Wire looms run round the wall of a cavity in a vacuum pump's base, close to magnets that have to come out for service. Design the support that keeps the looms at the wall. Each pump has four, so 1,600 a year.

It hangs from a seat in the housing above: a flat slot 12 mm wide and 3 mm deep, with a rounded inner end and an open outer end. One M3 thread lies at 41.5 mm radius, on the centre of that rounded end. The screw's head is 1.65 mm high, and nothing may stand out of the slot over the magnets.

The cavity's wall is at 56 mm radius and the magnets with their plate reach 44 mm. Looms are up to 5.5 mm thick. They need tie points at 14, 23, 32, 41 and 50 mm below the slot's floor; a cover's rim lies at 54 mm.

Allow 3 N sideways at any tie. The space is under vacuum and gets warm, and PTFE insulation must not be cut.

The support is an L of 1 mm stainless 304, laser-cut and bent once. Sheet this thin leaves the looms their room: the leg stands at 53 to 54 mm radius, so a 5.5 mm loom tied to its inner face stays 3.5 mm from the magnets' plate. Behind the leg, 2 mm to the wall lets a tie pass.

Five windows of 5 × 5 mm leave five rungs, each 4 mm high, at the required heights. A tie goes round a rung and can't slide along the leg. The tip ends 2 mm above the cover's rim.

The foot is 11.4 mm wide with a round end, so the 12 mm slot keeps it from turning and one screw is enough. Foot and screw head together take 2.65 of the slot's 3 mm.

With 3 N at the lowest rung, the two 3.2 mm strips beside the top window see 3 × 43 / (6.4 × 1² / 6) = 121 MPa, below yield. Tumbling takes off the burrs that would cut insulation.

CAD program (build123d, mm):

```python
"""Tie bar. It hangs under the bearing housing, and keeps the looms at the cavity's wall, out of the axial magnets' way.

The origin is on the screw's axis at the slot's floor, 41.5 from the pump's axis; +X points outward to the wall, +Z up.
Names with _Z are heights over the pump's floor, where the slot's floor lies at 71.
"""

from build123d import *

CLEAR = {3: 3.4, 4: 4.5, 5: 5.5, 6: 6.6, 8: 9, 12: 14}
HOUSING_Z = 68
BAR_R = 53
BAR_W = 11.4
BAR_T = 1
BAR_SCREW_R, BAR_SEAT = 41.5, (12, 3)
RUNG_Z, RUNG_H, WINDOW_W = range(21, 58, 9), 4, 5
BAR_REACH, BAR_DROP = BAR_R - BAR_SCREW_R, HOUSING_Z + BAR_SEAT[1] - RUNG_Z[0] + RUNG_H / 2
HANGING = (Align.CENTER, Align.CENTER, Align.MAX)


def tie_bar_leg(length):
    """From its tip along +x; a tie goes round each rung between the windows."""
    with BuildSketch() as leg:
        Rectangle(length, BAR_W, align=(Align.MIN, Align.CENTER))
        fillet(leg.vertices().group_by(Axis.X)[0], 2)
        with Locations([(z - RUNG_Z[0] + RUNG_H, 0) for z in RUNG_Z]):
            RectangleRounded(RUNG_Z.step - RUNG_H, WINDOW_W, 1, align=(Align.MIN, Align.CENTER), mode=Mode.SUBTRACT)
    return leg.sketch


inner, outer, bend = BAR_REACH, BAR_REACH + BAR_T, 3 * BAR_T
with BuildPart() as bar:
    with BuildSketch(Plane.XZ) as section:
        Polygon((0, 0), (0, -BAR_T), (inner, -BAR_T), (inner, -bend), (outer, -bend), (outer, 0), align=None)
        fillet(section.vertices().sort_by_distance((outer, 0))[0], 2 * BAR_T)
        fillet(section.vertices().sort_by_distance((inner, -BAR_T))[0], BAR_T)
    extrude(amount=BAR_W / 2, both=True)
    extrude(Plane((inner, 0, -BAR_DROP), (0, 0, 1), (1, 0, 0)) * tie_bar_leg(BAR_DROP - bend), BAR_T)
    Cylinder(BAR_W / 2, BAR_T, align=HANGING)
    Hole(CLEAR[3] / 2)

result = bar.part
```
